This part joins a humanoid robot's waist motor to its upper body, and the battery stands on it. Fifty a year, indoors.

Datum: centre of the motor's output face, z up, y to the rear.

- **Motor output:** 24 mm pilot, 2 mm high; six M6 threads on a 54 mm circle; a 5 mm dowel at the rear of that circle. The centre is hollow.
- **Side frames:** two upright plates, 8 mm thick, centred on x ±80, from y -55 to 55. Each has three M5 threads in its lower end, at y -40, 0 and 40.
- **Battery:** 8 kg, 148 mm wide. It slides in from the rear over your top face until its front is at y -28. Its lip has M5 clearance holes at x ±50, y 88, z 6.
- **Leg cables:** they come down at y -42 and must reach the motor's hollow centre beneath the battery.

The motor twists with 220 N m. The 36 kg above can tip it with 180 N m.

Everything here meets on level faces, so this is a 12 mm plate of 6061, milled from both sides.

The battery slides across the top, so nothing may stand proud. The six motor screws sit in 6.5 mm counterbores and clamp 5.5 mm of plate. Tipping pulls the worst of them with 2 x 180 / (6 x 0.027) = 2.2 kN, which is light for an M6.

A 12 mm slot runs from the centre forward to y -48, so the cables lie within the plate's thickness under the battery. It passes between two motor screws and leaves about 2 mm beside their counterbores.

The side frames are screwed from below at x ±80. At the rear the plate narrows to 120 mm and reaches y 88, where two M5 threads in its edge take the battery's lip. Two 22 x 92 mm windows beside the motor save about 65 g each.

The part in build123d (millimetres):

```python
"""Torso floor. Sits on the waist module and carries the side frames and the battery.

The motor's output face, the brief's z = 0, is at z = 1126 here; x and y are the brief's.
"""

import math
from typing import NamedTuple
from build123d import *

CUT = Mode.SUBTRACT
X, Y, Z = Vector(1, 0, 0), Vector(0, 1, 0), Vector(0, 0, 1)


def sin(degrees):
    return math.sin(math.radians(degrees))


def cos(degrees):
    return math.cos(math.radians(degrees))


def seat(at, out, across=None):
    """A place on a face: its z points out of the face, its y along across."""
    out = Vector(out).normalized()
    across = Vector(across) if across else Z if abs(out.Z) < 0.9 else Y
    return Location(Plane(Vector(at), across.cross(out), out))


PITCH = {2: 0.4, 2.5: 0.45, 3: 0.5, 4: 0.7, 5: 0.8, 6: 1.0, 8: 1.25}
CLEAR = {2: 2.4, 2.5: 2.9, 3: 3.4, 4: 4.5, 5: 5.5, 6: 6.6, 8: 9}
HEAD_ROOM = {2: 4.4, 2.5: 5.2, 3: 6.2, 4: 7.8, 5: 9.8, 6: 10.8}
CAP, BUTTON, SUNK = "ISO4762", "ISO7380", "ISO10642"
HEADS = {  # diameter, height, key
    CAP: {2: (3.8, 2, 1.5), 2.5: (4.5, 2.5, 2), 3: (5.5, 3, 2.5), 4: (7, 4, 3), 5: (8.5, 5, 4), 6: (10, 6, 5), 8: (13, 8, 6)},
    BUTTON: {2.5: (4.7, 1.4, 1.5), 3: (5.7, 1.65, 2), 4: (7.6, 2.2, 2.5), 5: (9.5, 2.75, 3), 6: (10.5, 3.3, 4), 8: (14, 4.4, 5)},
    SUNK: {3: (6.72, 1.86, 2), 4: (8.96, 2.48, 2.5), 5: (11.2, 3.1, 3), 6: (13.44, 3.72, 4)},
}
BEARINGS = {6801: (12, 21, 5, 14.9), 6802: (15, 24, 5, 17.9), 6803: (17, 26, 5, 19.9)}  # bore, outside, width, shoulder of the inner ring


class Module(NamedTuple):
    """A joint module. Its output face is z = 0; the rear face, at -length, has the same pilot, dowel and screw circle."""
    name: str
    d: float
    length: float
    gear: float  # length of the reducer
    stator: float
    air: float  # diameter of the air gap
    flange: float
    race: tuple  # outside and width of the crossed-roller bearing
    circle: float
    screw: float
    screws: int
    pilot: float
    floor: float  # thickness of the cover, tapped through
    tie: float  # the screws that hold cover, housing and reducer together
    ties: int
    tie_circle: float
    tie_length: float
    bearing: int
    nose: tuple  # bore and outside of the reducer's input bearing, which carries the rotor shaft's other end
    board: str
    teeth: tuple  # sun, planets and fixed ring; the planets' second step and the output ring have so many fewer
    ends: float  # how far the windings stand out of the stator's iron
    rated: float
    peak: float
    grams: tuple  # stator, rotor, ring gear, carrier, sun, output bearing

    journal = property(lambda m: BEARINGS[m.bearing][0])
    dowel = property(lambda m: max(m.screw - 1, 2.5))
    angles = property(lambda m: [90 + (k + 0.5) * 360 / m.screws for k in range(m.screws)])
    floor_z = property(lambda m: m.floor - m.length)
    board_z = property(lambda m: m.floor_z + PAD_T)
    hub_z = property(lambda m: m.board_z + 5)
    rim_z = property(lambda m: m.hub_z + 4.5)
    web_z = property(lambda m: m.hub_z + 6)
    stack = property(lambda m: (m.web_z + 0.5, -m.gear - 0.5))
    iron = property(lambda m: (m.stack[0] + m.ends, m.stack[1] - m.ends))
    race_z = property(lambda m: -2 - m.race[1])
    well = property(lambda m: m.circle / 2 - m.screw * 1.2)
    tie_end = property(lambda m: -m.tie_length - m.tie - 0.9)
    rear = property(lambda m: Pos(0, 0, -m.length) * Rot(0, 180, 0))

    @property
    def ratio(self):
        sun, planet, ring, fewer = self.teeth
        return round((1 + ring / sun) / (1 - ring * (planet - fewer) / planet / (ring - fewer)), 1)

    def holes(self, z=0):
        return [Rot(0, 0, a) * Pos(self.circle / 2, 0, z) for a in self.angles]

    def tie_holes(self):
        return [self.rear * Rot(0, 0, (k + 0.5) * 360 / self.ties - 90) * Pos(self.tie_circle / 2, 0, 0) for k in range(self.ties)]

    def board_holes(self):
        return [Pos(0, 0, self.board_z) * at for at in DRIVERS[self.board].screws()]


class Driver(NamedTuple):
    """A round driver board. The harness plugs into a socket on its underside; the stator's three pins plug into its rim."""
    d: float
    hole: float
    spread: float  # radius of its two screws
    turn: float
    screw: float
    pin_r: float
    pin: float  # plated holes for the stator's pins
    socket: tuple  # width, length, distance from the axis, height with its plug
    pole: float  # plated holes for the socket's supply poles
    core: float
    amps: float

    def screws(self):
        return [Rot(0, 0, self.turn) * Pos(s * self.spread, 0, 0) for s in (1, -1)]

    def pins(self):
        return [Rot(0, 0, a) * Pos(self.pin_r, 0, 0) for a in PHASE_ANGLES]

    def poles(self):
        w, length, r, _ = self.socket
        return {"VBUS": (w / 4, -r - length / 5), "GND": (-w / 4, -r - length / 5), "CANH": (w / 5, length / 4 - r), "CANL": (-w / 5, length / 4 - r)}


B = Module("B", 92, 60, 20, 76, 60, 68, (88, 10), 54, 6, 6, 24, 9, 4, 6, 83, 40, 6803, (15, 24), "Leg", (33, 42, 117, 5), 3, 75, 220, (180, 145, 210, 360, 9, 185))
C = Module("C", 72, 58, 19, 58, 45, 54, (68, 8), 42, 4, 6, 20, 6.5, 3, 6, 64, 40, 6802, (12, 21), "Arm", (36, 36, 108, 4), 2.5, 40, 120, (120, 105, 155, 165, 8, 80))
LEG_CORE, ARM_CORE = 3, 1.9  # PTFE cores of 4 and 1.5 mm2
DRIVERS = {"Leg": Driver(72, 18, 31, 10, 2.5, 32.8, 2, (11, 12, 28, 9.2), 2, LEG_CORE, 22),
           "Arm": Driver(56, 16, 24, 10, 2.5, 25.3, 1.5, (8, 9, 21.5, 6.7), 1, ARM_CORE, 9),
           "Neck": Driver(35, 13, 14, 0, 2, 15.55, 0.7, (6, 7.5, 12.5, 5.7), 0.7, 0.9, 2.5)}
PAD_T = 0.5
PHASE_ANGLES = (35, 90, 145)


class Bracket(NamedTuple):
    """A milled angle between two modules: an ear on one, about x, and a round foot on the other, about z."""
    place: Location
    hinge: Module
    stem: Module
    inner: float  # x of the ear's inner face
    thick: float
    ear_r: float
    top: float  # from the hinge axis down to the foot's top
    web: float
    drop: float  # from the hinge axis down to the foot's face
    foot_r: float
    y: float = 0
    x: float = 0

    own_ear = property(lambda b: seat((b.inner, 0, 0), X, (0, -b.y, b.top)))
    own_foot = property(lambda b: seat((b.x, b.y, -b.drop), Z, -X))
    ear = property(lambda b: b.place * b.own_ear)
    foot = property(lambda b: b.place * b.own_foot)
    grip = property(lambda b: b.drop - b.top)
    clamp = property(lambda b: b.grip if b.grip < 50 else 24)  # in a long foot the screws lie in counterbores


def frame(x_dir, z_dir, at=(0, 0, 0)):
    return Location(Plane(Vector(at), x_dir, z_dir))


SHOULDER = Vector(204, 0, 1417)
HANGER_TOP = 1058
PELVIS_PLATE_T = 8
WAIST_Z = HANGER_TOP + PELVIS_PLATE_T + B.length
FLOOR_T, FLOOR_Y = 12, (-55, 88)
FLOOR_TOP = WAIST_Z + FLOOR_T
WAIST_OUT = seat((0, 0, WAIST_Z), Z, Y)
SHOULDER_BRACKET = Bracket(frame(Y, X), C, C, 29, 8, 28, 54, 8, 62, 30)
FRAME_X, FRAME_T, FRAME_Y = SHOULDER.X - SHOULDER_BRACKET.drop - C.length, 8, 55
FLOOR_SCREWS = (-40, 0, 40)
BATTERY_SCREWS = (-50, 50)


def xy(z):
    return Plane.XY.offset(z)


def closed(runs):
    """A face from runs of one point (a corner), two (a chamfer) or three (an arc), joined by lines."""
    edges = []
    for run, after in zip(runs, runs[1:] + runs[:1]):
        if len(run) > 1:
            edges.append(Edge.make_three_point_arc(*run) if len(run) == 3 else Edge.make_line(*run))
        if (after[0] - run[-1]).length > 1e-6:
            edges.append(Edge.make_line(run[-1], after[0]))
    face = Face(Wire(edges))
    return face if face.normal_at().Z > 0 else -face


def outline(*corners):
    """A polygon of corners (u, v) or (u, v, radius); a negative radius is a chamfer."""
    runs, points = [], [Vector(c[0], c[1]) for c in corners]
    for k, (corner, p) in enumerate(zip(corners, points)):
        r = corner[2] if len(corner) > 2 else 0
        a, b = (points[k - 1] - p).normalized(), (points[(k + 1) % len(points)] - p).normalized()
        half = a.get_angle(b) / 2
        reach = r * cos(half) / sin(half) if r > 0 else -r
        crest = [p + (a + b).normalized() * (r / sin(half) - r)] if r > 0 else []
        runs.append([p + a * reach, *crest, p + b * reach] if r else [p])
    return closed(runs)


def tangent(a, b):
    """Direction of the outward normal of the tangent from circle a to circle b, both (u, v, radius)."""
    return math.degrees(math.atan2(b[1] - a[1], b[0] - a[0]) - math.acos((a[2] - b[2]) / math.dist(a[:2], b[:2])))


def wrap(*circles):
    """The outline of a belt laid anticlockwise round circles (u, v, radius); a negative radius is a hollow."""
    runs = []
    for k, (u, v, r) in enumerate(circles):
        start, end = tangent(circles[k - 1], circles[k]), tangent(circles[k], circles[(k + 1) % len(circles)])
        turn = (end - start) % 360 if r > 0 else -((start - end) % 360)
        runs.append([Vector(u + r * cos(start + turn * t), v + r * sin(start + turn * t)) for t in ((0, 0.5, 1) if r else (0,))])
    return closed(runs)


def hull(*circles):
    """The convex outline round circles (u, v, radius)."""
    outer = [max(circles, key=lambda c: c[0] * cos(a + 0.5) + c[1] * sin(a + 0.5) + c[2]) for a in range(360)]
    return wrap(*[c for k, c in enumerate(outer) if c != outer[k - 1]])


def panel(u0, u1, v0, v1, r=0):
    return outline((u0, v0, r), (u1, v0, r), (u1, v1, r), (u0, v1, r))


def both(half):
    """Points for the left half of an outline, with their mirror images."""
    return [*[p for p in half if p[0]], *[(-p[0], *p[1:]) for p in half[::-1] if p[0] or p[1] != half[-2][1]]]


def profile(*corners):
    """The half section (radius, z) of a turned piece."""
    return Plane.XZ * outline(*corners)


def rod(d, z0, z1):
    return Solid.make_cylinder(d / 2, z1 - z0, xy(z0))


def bore(seats, d, z0, z1):
    """Cuts a round hole at each seat, between two heights above it."""
    add([s * rod(d, z0, z1) for s in seats], mode=CUT)


def tapped(seats, d, depth, through=False):
    """Cuts threads under each seat; a blind one has its core drilled two pitches deeper."""
    core, end = (d - PITCH[d]) / 2, -depth - 2 * PITCH[d]
    runout = [(0, -depth)] if through else [(core, -depth), (core, end), (0, end - 0.6 * core)]
    hole = Solid.revolve(profile((0, 0), (d / 2, 0), (d / 2, -depth), *runout), 360, Axis.Z)
    add([s * hole for s in seats], mode=CUT)


def screw_holes(seats, d, grip, head=0, sunk=False):
    """Cuts clearance holes up from each seat through grip, with a counterbore of that height above, or a countersink."""
    r, cone = CLEAR[d] / 2, HEADS[SUNK][d][0] / 2 if sunk else 0
    top = [(r, grip - cone + r), (cone, grip), (0, grip)] if sunk else [(r, grip), (0, grip)]
    if head:
        top = [(r, grip), (HEAD_ROOM[d] / 2, grip), (HEAD_ROOM[d] / 2, grip + head), (0, grip + head)]
    hole = Solid.revolve(profile((0, 0), (r, 0), *top), 360, Axis.Z)
    add([s * hole for s in seats], mode=CUT)


def module_face(size, at, grip, head=0, sunk=False):
    """Cuts what a link needs to sit on a module: pilot bore, dowel hole and screw circle."""
    bore([at], size.pilot, 0, grip + head)
    bore([at * Pos(0, size.circle / 2, 0)], size.dowel + 0.1, 0, grip + head if grip + head < 15 else 5)
    screw_holes([at * h for h in size.holes()], size.screw, grip, head, sunk)


with BuildPart() as floor:
    extrude(xy(WAIST_Z) * outline(*both([(FRAME_X, FLOOR_Y[0], 6), (FRAME_X, FRAME_Y, 6), (60, FLOOR_Y[1], 6)])), FLOOR_T)
    module_face(B, WAIST_OUT, FLOOR_T - 6.5, 6.5)
    extrude(xy(WAIST_Z) * hull((0, 0, 6), (0, -42, 6)), FLOOR_T, mode=CUT)  # leg harnesses
    for s in (1, -1):
        extrude(xy(WAIST_Z) * panel(s * 44, s * 66, -42, 50, 8.5), FLOOR_T, mode=CUT)
    screw_holes([Pos(s * (FRAME_X - FRAME_T / 2), y, WAIST_Z) for s in (1, -1) for y in FLOOR_SCREWS], 5, FLOOR_T)
    tapped([seat((x, FLOOR_Y[1], FLOOR_TOP - FLOOR_T / 2), Y) for x in BATTERY_SCREWS], 5, 10)

result = floor.part
```
